- Joins the right end of a floating suction nozzle to the brush deck of a carpet robot; a mirrored arm does so on the left.
- Datum: x outward to the right from the centreline, y rearward, z up from the floor, in mm.
- Deck side plate: outer face at x 213. Two shoulder screws stand in it, 5 mm in diameter with 5 mm long shoulders, at y 794, z 76 and z 52.
- Nozzle: flat front face at y 878, reaching out to x 244, with M4 threads at x 234, z 55 and 76.
- The nozzle must swing about the upper screw, 6° down and 10° up, and stop there.
- Worst load: 670 N fore and aft at the nozzle, when this end snags and the robot pushes on.
- Wet, with detergent. 300 a year.

The deck's plate and the nozzle's face stand at right angles, so the arm is one L-shaped strip: stainless 304, 4 mm thick and 46 mm high, laser-cut and bent once. It is powder-coated, with the pivot hole and the slot masked: some 0.08 mm of coat on each side would shut out the upper screw and bind the lower one.

The upper hole is reamed to 5 mm as the pivot. The lower screw runs in a slot that sets both ends of the swing: 24 mm × 16° in radians = 6.7 mm of travel, plus 5 mm for the screw, makes 11.7 mm. The slot is tilted 2°, because the swing is not equal both ways. It is straight, while the screw's path bows by 0.23 mm, so it is 5.5 mm wide.

The arm stands 0.5 mm off the deck's plate. The shoulders are 1 mm longer than it is thick, so tight screws don't clamp it.

A snag pulls 18.5 mm beside the strip's middle: 670 × 18.5 / (46 × 4² / 6) = 101 MPa at the bend. Two 4.5 mm holes take the nozzle's screws.

The part in build123d (millimetres):

```python
"""Right arm. Here x runs to the robot's left, so the arm lies at negative x."""

import math
from functools import cache
from build123d import *

LEFT = (1, 0, 0)
AHEAD = (0, -1, 0)
SIDES = (1, -1)
CUT = Mode.SUBTRACT
FLIP = Rot(180, 0, 0)
CLEAR = {3: 3.4, 4: 4.5, 5: 5.5, 6: 6.6, 8: 9}  # clearance holes for screws
DECK_OUT = 213
NOZZLE_X = 244
NOZZLE_Y = (878, 937)
FLOAT_AT, FLOAT_ARM, FLOAT, FLOAT_PIN, ARM_T, ARM_Z, ARM_SCREWS = (794, 76), 24, (-6, 10), 5, 4, (42, 88), (234, (55, 76))


def seat(at, out, x=None):
    """The place of a part whose z axis points out of the face that it sits on."""
    return Location(Plane(at, x_dir=x, z_dir=out))


def rods(starts, way, d, length, mode=Mode.ADD):
    with Locations(*[seat(at, way) for at in starts]):
        Cylinder(d / 2, length, align=(Align.CENTER, Align.CENTER, Align.MIN), mode=mode)


def holes(starts, way, d, depth):
    rods(starts, way, d, depth, CUT)


def outline(plane, corners):
    """A sketch through corners (u, v) or (u, v, radius)."""
    if sum(a[0] * b[1] - a[1] * b[0] for a, b in zip(corners, corners[1:] + corners[:1])) < 0:
        corners = corners[::-1]
    with BuildSketch(plane) as sketch:
        Polygon(*[c[:2] for c in corners], align=None)
        for u, v, r in [c for c in corners if len(c) > 2]:
            fillet(sketch.vertices().sort_by_distance((u, v, 0))[0], r)
    return sketch.sketch


def folded(plane, line, t, r):
    """The section of a sheet that is bent at right angles along line; the metal lies to the line's left."""
    ways = [(Vector(b) - Vector(a)).normalized() for a, b in zip(line, line[1:])]
    near, far = [], []
    for k, point in enumerate(line):
        beside = ways[max(k - 1, 0):k + 1]
        other = Vector(point) + sum((Vector(-w.Y, w.X) * t for w in beside), Vector())
        inside = len(beside) > 1 and beside[0].cross(beside[1]).Z > 0
        near.append((*point, r + t * inside) if len(beside) > 1 else point)
        far.append((other.X, other.Y, r + t * (not inside)) if len(beside) > 1 else (other.X, other.Y))
    return outline(plane, near + far[::-1])


def across(x):
    """The plane at x, with y and z as its axes."""
    return Plane.YZ.offset(x)


def level(z):
    return Plane.XY.offset(z)


def drills(places, d, depth, start=0):
    """Holes under seats, as screws go in."""
    with Locations(*[place * Pos(0, 0, -start) * FLIP for place in places]):
        Cylinder(d / 2, depth, align=(Align.CENTER, Align.CENTER, Align.MIN), mode=CUT)


@cache
def make_left_arm():
    """Pivots on its upper screw; the lower one runs in a slot, so that the nozzle lies on the pile by its weight and follows it 12 mm down and 20 mm up."""
    x, (y, z) = DECK_OUT + 0.5, FLOAT_AT
    with BuildPart() as arm:
        extrude(folded(level(ARM_Z[0]), [(NOZZLE_X, NOZZLE_Y[0]), (x, NOZZLE_Y[0]), (x, y - 12)], ARM_T, 4), ARM_Z[1] - ARM_Z[0])
        holes([(x, y, z)], LEFT, FLOAT_PIN, ARM_T)
        with BuildSketch(across(x)):
            with Locations(Location((y, z), -sum(FLOAT) / 2) * Pos(0, -FLOAT_ARM)):
                SlotOverall(FLOAT_PIN + FLOAT_ARM * math.radians(FLOAT[1] - FLOAT[0]), FLOAT_PIN + 0.5)
        extrude(amount=ARM_T, mode=CUT)
        drills(ARM_FIXINGS[:2], CLEAR[4], ARM_T)
    return arm.part


ARM_FIXINGS = [seat((s * ARM_SCREWS[0], NOZZLE_Y[0] - ARM_T, z), AHEAD) for s in SIDES for z in ARM_SCREWS[1]]

result = make_left_arm().mirror(Plane.YZ)
```
